- Closes the top of a turbo pump's bearing column: it holds the upper bearing down and keeps its oil away from the rotor.
- Datum: the bearing's upper face, level with the column's seat for this part. The seat lies in a bore of 80 mm, 3 mm deep.
- Bearing: outer ring 32 mm. A spring elsewhere pushes it up with 120 N. It can shift 0.1 mm sideways.
- An oil slinger on the shaft, 20 mm across, reaches from 0 to 11 mm and turns at 27,000 rpm. It is true to the shaft within 0.02 mm. Its jets, at 2 mm, throw oil outward, which must reach the bearing.
- The spinning rotor's underside is at 11 mm.
- The column may be threaded between diameters of 40 and 80 mm, 12 mm deep.
- Fore-vacuum with oil mist; no trapped air.
- 120 pumps a year, one each.

A rubbing seal wouldn't last on a slinger that runs at 0.010 m x 2,827 rad/s = 28 m/s, so the cap seals by a narrow gap. Its bore is 20.6 mm, 0.3 mm clear of the slinger all round. The rim is turned to 79.95 mm to fit the column's bore, so at worst the gap shrinks to 0.3 - 0.1 - 0.025 - 0.02 = 0.155 mm and still doesn't touch.

A recess in the underside, 28 mm across and 4 mm deep, surrounds the jets. Oil thrown against its wall drops into the bearing. The recess also leaves a 2 mm wide ring of metal that bears on the outer ring alone and takes the 120 N.

At 8 mm thick, the cap stays 3 mm below the rotor. Three vented M4 screws hold it, with their heads sunk so that they don't use up that room.

It is turned from bare 6061 and drilled.

The part in build123d (millimetres):

```python
"""Spindle cap."""

import math
from collections import namedtuple
from build123d import *

Screw = namedtuple("Screw", "size length")
Bearing = namedtuple("Bearing", "name bore outside width")
Tube = namedtuple("Tube", "outside bore length")


def polar(radius, angle):
    return radius * math.cos(math.radians(angle)), radius * math.sin(math.radians(angle))


def circle(diameter, count, start=0):
    return [polar(diameter / 2, start + 360 * k / count) for k in range(count)]


CLEAR = {3: 3.4, 4: 4.5, 5: 5.5, 6: 6.6, 8: 9, 10: 11, 12: 13.5}
SINK = {3: 6.5, 4: 8, 5: 10, 6: 11, 8: 14, 10: 18}
RUN = 0.05
CENTRE = [(0, 0)]
UPPER_BEARING = Bearing("6002", 15, 32, 9)
SPINDLE_CAP = Tube(80, 20.6, 8)
SPINDLE_CAP_HOLES = circle(62, 3)
SPINDLE_CAP_SCREW = Screw(4, 12)
SPINDLE_CAP_SEAT = 3.5
OIL_HOLE_Z = 2


def disc(d, z0, z1, at=CENTRE, on=Plane.XY, bore=0, mode=Mode.ADD):
    with BuildSketch(on.offset(z0)) as sketch:
        with Locations(*at):
            Circle(d / 2)
            if bore:
                Circle(bore / 2, mode=Mode.SUBTRACT)
    extrude(sketch.sketch, z1 - z0, dir=on.z_dir, mode=mode)


def drill(d, z0, z1, at=CENTRE, on=Plane.XY, bore=0):
    disc(d, z0, z1, at, on, bore, Mode.SUBTRACT)


def counterbore(size, face, seat, through, at=CENTRE, on=Plane.XY):
    drill(SINK[size], face, seat, at, on)
    drill(CLEAR[size], seat, through, at, on)


with BuildPart() as piece:
    disc(SPINDLE_CAP.outside - RUN, 0, SPINDLE_CAP.length, bore=SPINDLE_CAP.bore)
    drill(UPPER_BEARING.outside - 4, 0, 2 * OIL_HOLE_Z)
    counterbore(SPINDLE_CAP_SCREW.size, SPINDLE_CAP.length, SPINDLE_CAP_SEAT, 0, SPINDLE_CAP_HOLES)

result = piece.part
```
